Two straps hold each battery pack against the side of a tracked robot, inside the loop of the belt. Design the strap. Distances are from the side plate's face and from the pack's mid-height.

- Pack: 88 mm high, its outer face 59 mm from the plate, mass 1.4 kg.
- Foam pad between strap and pack: 22 × 76 mm, 3 mm thick, to be squeezed to 2. It then pushes outward with about 84 N.
- Threads in the plate: M4, 56 mm above and below.
- A belt rail begins 63 mm below, and the belt's teeth pass 65 mm above.
- The pack's rounded edges leave 30 mm of flat face for each strap, centred on its threads.
- Mud and rain, with the pack changed in the field.
- 1600 a year.

A U-shaped strap with two feet is a natural sheet part: cut flat by laser, then bent four times. It is 5052-H32, which bends well and resists the wet, 1.5 mm thick and 24 mm wide to back the pad fully.

The inside measures 88.5 mm by 60.5 mm. That leaves 0.25 mm beside the pack at each side and 1.5 mm over it, to which the strap's bow adds about 0.5 mm, so tightening the feet on to the plate sets the foam's squeeze without any feel or gauge.

The foam's 84 N bends the middle of the strap with 42 N × (45 − 19) mm = 1.1 N m. On a section modulus of 9 mm³ that is 121 MPa, below the sheet's yield of about 190.

The strap is strong enough, but limp, and its depth allows for that. Even with the legs stiffening its corners, the foam bows the middle by about 0.8 mm, or 0.5 mm on average over the pad, and the whole squeeze is only 1 mm. With an inside 61 mm deep, which would suit a stiff strap, the push would settle at about 55 N, a third short. At 60.5 mm it is about 80 N, with the foam 2 mm thick on average.

The feet end 62 mm from the middle, 1 mm short of the rail. Their 5 mm holes give the M4 screws some play for bending tolerance, and the inside bend radius of 1.5 mm leaves the screw heads a flat seat.

The model, in CadQuery:

```python
"""Pack strap."""

import cadquery as cq

FOAM_GAP = 2
PACK_Z = (-34, 54)
PACK_T = 62
PACK_SEAT = 3
STRAP_W = 24
STRAP_T = 1.5
STRAP_FOOT = 18
STRAP_BOW = 0.5  # the foam bows the strap outward by this much, on average over the pad
STRAP_SCREWS = (PACK_Z[0] - 12, PACK_Z[1] + 12)

half_pack = (PACK_Z[1] - PACK_Z[0]) / 2
end = half_pack + STRAP_FOOT
inner = half_pack + 1 - STRAP_T / 2
outer = inner + STRAP_T
top = PACK_T - PACK_SEAT + FOAM_GAP - STRAP_BOW + STRAP_T

# Inside bend radii of one thickness
r_in = STRAP_T
r_out = r_in + STRAP_T

# Half of the bent strip, from the middle of the top to the foot and back
half = (
    cq.Workplane("YZ", origin=(-STRAP_W / 2, 0, 0))
    .moveTo(0, top)
    .lineTo(outer - r_out, top)
    .tangentArcPoint((outer, top - r_out), relative=False)
    .lineTo(outer, STRAP_T + r_in)
    .tangentArcPoint((outer + r_in, STRAP_T), relative=False)
    .lineTo(end, STRAP_T)
    .lineTo(end, 0)
    .lineTo(inner + r_out, 0)
    .tangentArcPoint((inner, r_out), relative=False)
    .lineTo(inner, top - STRAP_T - r_in)
    .tangentArcPoint((inner - r_in, top - STRAP_T), relative=False)
    .lineTo(0, top - STRAP_T)
    .close()
    .extrude(STRAP_W)
)
strap = half.mirror("XZ", union=True)

screw_holes = (
    cq.Workplane("XY")
    .pushPoints([(0, z - sum(PACK_Z) / 2) for z in STRAP_SCREWS])
    .circle(5 / 2)
    .extrude(STRAP_T)
)

result = strap.cut(screw_holes)
```
